This covers the right upper part of an exoskeleton's backpack and carries the helper's emergency stop. Datum: the point between the hips, x forward, y to the right here, z up.

The contents reach back to x = -465 near the middle, up to y = 10; behind the stop there are only hoses, and the frame's rear face at x = -382. The frame's side face is at y = 180, with M4 threads at (x, z) = (-362, 305) and (-240, 305). Neighbours are the left half at y = 0, a lower cover up to z = 207, a separate corner piece ahead of x = -327 above z = 370, and below that piece a front cover, which comes back to x = -222 at z = 322 and to x = -235 at z = 370. The shoulder's round housing is centred at (-325, 440); leave it 57 mm of radius, out to y = 226, where a drum on the corner piece takes over. Arm hoses and a hoist eye come out of the top, within 42 mm of the middle.

A lamp, 162 × 50 mm with six small screws, goes on the side at (-283, 250). The stop button fits a 22 mm panel hole, and its head is 40 mm across and 39 mm high. It mustn't be knocked by accident. A long key must reach a valve from behind at y = 81, z = 298 to 321. The cover has to come off backward with the arm in place. Three a year.

The shape is large and hollow, with wells, slots and a sunk button, and only three are needed a year. So it is sintered in one piece in PA12, with 2 mm walls, and painted.

The rear bulges to x = -480, which clears the contents. The corner ahead of x = -327 is left open for the separate piece. Without that parting the ring round the shoulder would lock the cover on; as it is, half the ring stays here and the cover slides off backward.

The stop sits in a well 68 mm across, which leaves 14 mm round its head for fingers. The well's floor, 5 mm thick, lies at x = -436, so the head ends at x = -475, about 3 mm below the back, which is at x = -478 there. It is on the flat part of the rear, inside the bevel. With the floor 6 mm further back the head, at x = -481, would be the rearmost point of the backpack, and a wall or a post would meet it first; as it is, they meet the back. Only something that fits into the well or bulges into it, such as a corner, the end of a bar or a knee, can still press it. The floor's inner face, at x = -431, leaves 49 mm to the frame for the hoses; behind the button's body, which ends at x = -396, there are 14 mm.

The top has a slot for the hoses, which runs on through the corner piece round the hoist eye, and the rear an 8 mm wide slot for the key. Two wells take the M4 screws down to the frame. Six bosses with 2.3 mm pilot holes take the lamp's tapping screws, with a hole for its lead between them.

CAD program (FreeCAD, mm):

```python
"""Right upper pack cover.

The origin is the point between the hips, but y points to the left: the cover is drawn as the left one, then mirrored to negative y.
"""

import FreeCAD as App
import Part
from FreeCAD import Vector

SHOULDER_X = -325
SHOULDER_Z = 440
CLEAR = {2.5: 2.7, 3: 3.4, 4: 4.5, 5: 5.5, 6: 6.6, 8: 9, 10: 11}
PLATE = 10
SIDE_Y = 170
UPPER_PACK_SCREWS = [(-362, 305), (-240, 305)]
WALL = 2
SEAM = 0.3
WELL_FLOOR = 3
SHOULDER_RELEASE = (81, 298, 321)
RELEASE_D = 8
PACK = dict(y=(-60, 205), radius=24, side=[(-170, 52), (-170, 590), (-385, 582), (-436, 538, 46, 60), (-468, 450, 44, 60), (-480, 335, 40, 60),
                                           (-476, 205, 40, 60), (-450, 122, 40, 60), (-396, 52)],
            front=[(-60, 52), (120, 52), (205, 128), (205, 385), (165, 510), (114, 596), (-60, 476)])
PACK_SEAM, PACK_FRONT = 207, -200
CREST_SEAM = (-327, 370)
YOKE = dict(y=(-30, 213), radius=6, side=[(-150, 500), (-158, 600), (-228, 596), (-262, 470), (-222, 322), (-192, 322)],
            front=[(-30, 322), (213, 322), (211, 388), (170, 514), (114, 599), (-30, 500)], more=[((-150, 150, 500), (0.7, 0.7, 0.06))])
DRUM_R, DRUM_Y = 59, (165, 226)
LOUVRES = (478, 506, 534)
LAMP_AT = (-283, 250)
LAMP_SCREWS = [(x, z) for x in (-52, 0, 52) for z in (-17, 17)]
STOP_BUTTON_AT, STOP_WELL = Vector(-436, -102, 352), 68  # sunk in a well, its head below the back
X, Y, Z = Vector(1, 0, 0), Vector(0, 1, 0), Vector(0, 0, 1)


def around(items):
    """Each item with the one that follows it."""
    return zip(items, [*items[1:], items[0]])


def block(x0, x1, y0, y1, z0, z1):
    return Part.makeBox(x1 - x0, y1 - y0, z1 - z0, Vector(x0, y0, z0))


def rounded(box, radius, way):
    """A box with its edges along one direction rounded."""
    return box.makeFillet(radius, [e for e in box.Edges if abs(e.Curve.Direction.dot(way)) > 0.99])


def faceted(y, radius, side, front=(), more=(), wall=0):
    """A body of flat facets with rounded edges, from its side and front outlines; with wall, the room inside it."""
    planes = [(Y * y[0], -Y), (Y * y[1], Y), *((Vector(*p), Vector(*n).normalize()) for p, n in more)]
    for a, b in around(side):
        at, out = Vector(a[0], y[1], a[1]), Vector(b[1] - a[1], 0, a[0] - b[0]).normalize()
        planes.append((at, out))
        if len(a) > 2:
            planes.append((at - out * a[2], (out * a[3] + Y * a[2]).normalize()))
    for a, b in around(front) if front else ():
        planes.append((Vector(0, *a), Vector(0, b[1] - a[1], a[0] - b[0]).normalize()))
    core = Part.makeBox(1600, 1600, 1600, Vector(-800, -800, -800))
    for at, out in planes:
        if max((v.Point - at).dot(out) for v in core.Vertexes) > 0.01 - radius:
            core = core.cut(Part.makeCylinder(3000, 3000, at - out * radius, out)).Solids[0]
    return Part.makeSolid(core.makeOffsetShape(radius - wall, 1e-4, inter=True))


def pack_side(z):
    """y of the backpack's sloping side."""
    (y0, z0), (y1, z1), (y2, z2) = PACK["front"][3:6]
    return y0 + (y1 - y0) * (z - z0) / (z1 - z0) if z < z1 else y1 + (y2 - y1) * (z - z1) / (z2 - z1)


def key_slot(u, low, high, start, end, width=RELEASE_D):
    """An upright slot across x, between the centres of its round ends."""
    r = width / 2
    a, b = Vector(start, u + r, low), Vector(start, u + r, high)
    c, d = Vector(start, u - r, high), Vector(start, u - r, low)
    wire = Part.Wire([
        Part.LineSegment(a, b).toShape(),
        Part.Arc(b, Vector(start, u, high + r), c).toShape(),
        Part.LineSegment(c, d).toShape(),
        Part.Arc(d, Vector(start, u, low - r), a).toShape(),
    ])
    return Part.Face(wire).extrude(X * (end - start))


within = faceted(**PACK, wall=1)

# shell
cover = faceted(**PACK).cut(faceted(**PACK, wall=WALL))
cover = cover.common(block(-600, PACK_FRONT, SEAM, 300, PACK_SEAM + 1, 700))

# louvres; the lowest one lies wholly in the corner piece
for k, z in enumerate(LOUVRES[1:], 1):
    y, rear = pack_side(z), -322 - 22 * k
    hood = block(rear - WALL, -268, y - 10 - WALL, y + 5, z - WALL, z + 22).common(within)
    cover = cover.fuse(hood).removeSplitter()
    cover = cover.cut(rounded(block(rear, -271, y - 10, y + 9, z, z + 30), 3, Y))

# shoulder drum
drum = Part.makeCylinder(DRUM_R, DRUM_Y[1] - DRUM_Y[0], Vector(SHOULDER_X, DRUM_Y[0], SHOULDER_Z), Y)
cover = cover.fuse(drum.cut(faceted(**PACK, wall=1.5))).removeSplitter()
cover = cover.cut(Part.makeCylinder(DRUM_R - WALL, DRUM_Y[1] - DRUM_Y[0] + 8, Vector(SHOULDER_X, DRUM_Y[0] - 8, SHOULDER_Z), Y))

cover = cover.cut(rounded(block(-432, -190, -10, 42, 490, 700), 9, Z))  # slot for the hoist eye and the arm hoses
cover = cover.cut(key_slot(*SHOULDER_RELEASE, -500, -440))
cover = cover.cut(faceted(**YOKE, wall=-1))
cover = cover.cut(block(CREST_SEAM[0], 0, 0, 300, CREST_SEAM[1], 700))

# bosses from the cover's wall down to the frame, each with a well for an M4 screw
for x, z in UPPER_PACK_SCREWS:
    seat = Vector(x, SIDE_Y + PLATE, z)
    cover = cover.fuse(Part.makeCylinder(6.5, 120, seat, Y).common(within)).removeSplitter()
    cover = cover.cut(Part.makeCylinder(CLEAR[4] / 2, 120, seat, Y))
    cover = cover.cut(Part.makeCylinder(4.25, 120 - WELL_FLOOR, seat + Y * WELL_FLOOR, Y))

for x, z in LAMP_SCREWS:
    at = Vector(LAMP_AT[0] + x, PACK["y"][1], LAMP_AT[1] + z)
    cover = cover.fuse(Part.makeCylinder(8 / 2, 9, at, -Y)).removeSplitter()
    cover = cover.cut(Part.makeCylinder(2.3 / 2, 9, at, -Y))
cover = cover.cut(Part.makeCylinder(8 / 2, 5, Vector(LAMP_AT[0], PACK["y"][1], LAMP_AT[1]), -Y))  # the lamp's lead

# right side, with the stop button
cover = cover.mirror(Vector(0, 0, 0), Y)
well = Part.makeCylinder(STOP_WELL / 2 + WALL, 60, STOP_BUTTON_AT + X * 5, -X)
cover = cover.fuse(well.common(within.mirror(Vector(0, 0, 0), Y))).removeSplitter()
cover = cover.cut(Part.makeCylinder(STOP_WELL / 2, 60, STOP_BUTTON_AT, -X))
cover = cover.cut(Part.makeCylinder(22.3 / 2, 8, STOP_BUTTON_AT, X))  # IEC 60947-5-1 panel hole of the stop button

result = cover.removeSplitter()
Part.show(result)
```
